A 2D lidar has to look out through a slot in the front of a driving robot. Design what holds it up. Take the steel bridge under it as z = 0, with the lidar's axis at x = y = 0.

The bridge has M3 threads at x = ±45, y = ±30, and 7 mm key holes at x = ±19, y = ±19 that are reached from under the robot. The lidar is 52 x 52 mm, weighs 200 g, and has four M3 threads, 6 mm deep, on a 38 mm square in its base. It sees from 30 to 62 mm above that base. The slot is open from z = 77 to 134, and the view should sit in its middle. Bumps reach about 5 g. Indoors, 100 a year.

The view's middle is 46 mm above the lidar's base and the slot's middle is at z = 105.5, so the base belongs at about z = 60.

A hat bent from a 75 mm wide strip of 2 mm S235 sheet does that with four bends and no welding. At 5 g the lidar pulls with only 10 N, so 2 mm is ample. It also leaves 4 mm of an M3 x 6 screw in the lidar's thread.

The legs stand 62 mm apart inside, clear of the key holes, so a key from below reaches the lidar's screws. The feet run out to x = ±52, which puts the bridge's screws outside the legs, where they are driven from above. The 75 mm width leaves 7.5 mm from those holes' centres to the edge. All eight holes are 3.4 mm, laser-cut in the flat.

CAD program (CadQuery, mm):

```python
"""Lidar stand. Here z = 0 is the floor under the robot; the top of the bridge, which is z = 0 in the brief, lies at z = 73."""

import cadquery as cq

CLEAR = {2: 2.4, 2.5: 2.9, 3: 3.4, 4: 4.5, 5: 5.5, 6: 6.6, 8: 9}
FRAME_T = 3
CASTOR_H = 70
BRIDGE_TOP = CASTOR_H + FRAME_T
BRACKET_T = 2
LIDAR_Z = 133
LIDAR_HOLES = 38
STAND_X = 31
BRIDGE_HOLES = (45, 30)

x, foot, top = STAND_X, BRIDGE_HOLES[0] + 7, LIDAR_Z - BRACKET_T
stand = (
    cq.Workplane("XZ")
    .polyline([
        (-foot, BRIDGE_TOP),
        (-x, BRIDGE_TOP),
        (-x, top),
        (x, top),
        (x, BRIDGE_TOP),
        (foot, BRIDGE_TOP),
        (foot, BRIDGE_TOP + BRACKET_T),
        (x + BRACKET_T, BRIDGE_TOP + BRACKET_T),
        (x + BRACKET_T, LIDAR_Z),
        (-x - BRACKET_T, LIDAR_Z),
        (-x - BRACKET_T, BRIDGE_TOP + BRACKET_T),
        (-foot, BRIDGE_TOP + BRACKET_T),
    ])
    .close()
    .extrude(37.5, both=True)
)

# Bends: inside radius, then outside radius
stand = stand.edges("|Y and (not (<X or >X or <Z or >Z))").fillet(BRACKET_T)
stand = stand.edges("|Y and (<Z or >Z) and (not (<X or >X))").fillet(2 * BRACKET_T)

# Screw holes for the lidar and the bridge
stand = (
    stand.copyWorkplane(cq.Workplane("XY", origin=(0, 0, LIDAR_Z)))
    .rarray(LIDAR_HOLES, LIDAR_HOLES, 2, 2)
    .hole(CLEAR[3])
)
stand = (
    stand.copyWorkplane(cq.Workplane("XY", origin=(0, 0, BRIDGE_TOP + BRACKET_T)))
    .rarray(2 * BRIDGE_HOLES[0], 2 * BRIDGE_HOLES[1], 2, 2)
    .hole(CLEAR[3])
)

result = stand
```
